The top corner of a drone's mainsail must turn round a 30 mm aluminium mast with the sail, through 83° to each side, for months without grease. This part carries that corner: it rests on a fixed fitting of 44 mm diameter, and a lashing of 3 mm cord hangs from it to an eyelet 36 mm from the mast's axis and 53 mm below its underside. With the sheet at its hardest the lashing pulls down with about 100 N. It goes on over the top of the mast, where sun and salt spray reach it. Yearly need: 12.

The ring is a dry bearing on aluminium, so it is acetal, which slides without grease and takes up little water. Plain acetal chalks and cracks in the sun, so the plate must be a black, UV-stabilised grade. At this volume it is milled from plate, with the bore, cord holes and outline cut in one holding. It is then turned over to round the holes' lower rims.

The bore is 30.4 mm, which leaves 0.4 mm of play. The outside is 44 mm, the same as the fitting below, so all of the ring but its ear bears on it.

An ear holds two 4.5 mm holes, 27 mm from the axis and 9 mm apart. The cord goes up through one and down through the other, and bears on the 4.5 mm web between them. Sharp rims can chafe the cord through, which would drop the sail's corner, so the holes' rims are rounded to 1.5 mm at both faces. This leaves 1.5 mm of the web flat. About 4.75 mm of plastic remains outside each hole, and 3.25 mm at the faces.

The cord slants 9 mm outward over the 65 mm from the ring's top to the eyelet, so the 100 N down brings 14 N outward. The pull acts 5 mm outside the supporting face and 12 mm above it, and tips the ring with 0.5 + 0.17 = 0.67 N m. At 12 mm high, the bore holds this with about 56 N at its upper end and 42 N at its lower end, so the ring still turns. Fillets of 5.5 mm join ear and ring.

The part in FreeCAD (millimetres):

```python
"""Head ring. Turns with the mainsail on top of the fixed fitting, and carries the sail's top corner"""

import math
import FreeCAD as App
import Part
from FreeCAD import Vector

MAST_D = 30
COLLAR_BORE = MAST_D + 0.4
HEAD_RING = (44, 12)
HEAD_EYES = (27, 4.5)
HEAD_EYE_HOLE = 4.5
HEAD_EYE_ROUND = 1.5  # on the holes' rims, so that they don't chafe the cord

(outside, high), (reach, half) = HEAD_RING, HEAD_EYES
radius = outside / 2
corner = 7
neck = 5.5

# The neck's rounds touch both the ring and the straight sides of the lug
side_y = half + corner
neck_y = side_y + neck
neck_x = math.sqrt((radius + neck) ** 2 - neck_y ** 2)
touch_x = neck_x * radius / (radius + neck)
touch_y = neck_y * radius / (radius + neck)

centre = Vector(neck_x, neck_y, 0)
middle = Vector(touch_x, touch_y, 0) + Vector(neck_x, side_y, 0) - centre * 2
middle.normalize()
neck_mid = centre + middle * neck
diagonal = corner * math.sqrt(0.5)

# Counterclockwise, from the upper end of the ring's arc
plan = Part.Face(Part.Wire([
    Part.Arc(Vector(touch_x, touch_y, 0), Vector(-radius, 0, 0), Vector(touch_x, -touch_y, 0)).toShape(),
    Part.Arc(Vector(touch_x, -touch_y, 0), Vector(neck_mid.x, -neck_mid.y, 0), Vector(neck_x, -side_y, 0)).toShape(),
    Part.makeLine(Vector(neck_x, -side_y, 0), Vector(reach, -side_y, 0)),
    Part.Arc(
        Vector(reach, -side_y, 0),
        Vector(reach + diagonal, -half - diagonal, 0),
        Vector(reach + corner, -half, 0),
    ).toShape(),
    Part.makeLine(Vector(reach + corner, -half, 0), Vector(reach + corner, half, 0)),
    Part.Arc(
        Vector(reach + corner, half, 0),
        Vector(reach + diagonal, half + diagonal, 0),
        Vector(reach, side_y, 0),
    ).toShape(),
    Part.makeLine(Vector(reach, side_y, 0), Vector(neck_x, side_y, 0)),
    Part.Arc(Vector(neck_x, side_y, 0), neck_mid, Vector(touch_x, touch_y, 0)).toShape(),
]))

ring = plan.extrude(Vector(0, 0, high))
ring = ring.cut(Part.makeCylinder(COLLAR_BORE / 2, high + 2, Vector(0, 0, -1)))
for y in (-half, half):
    ring = ring.cut(Part.makeCylinder(HEAD_EYE_HOLE / 2, high + 2, Vector(reach, y, -1)))

rims = [e for e in ring.Edges if isinstance(e.Curve, Part.Circle) and abs(e.Curve.Radius - HEAD_EYE_HOLE / 2) < 0.01]
result = ring.makeFillet(HEAD_EYE_ROUND, rims)
Part.show(result)
```
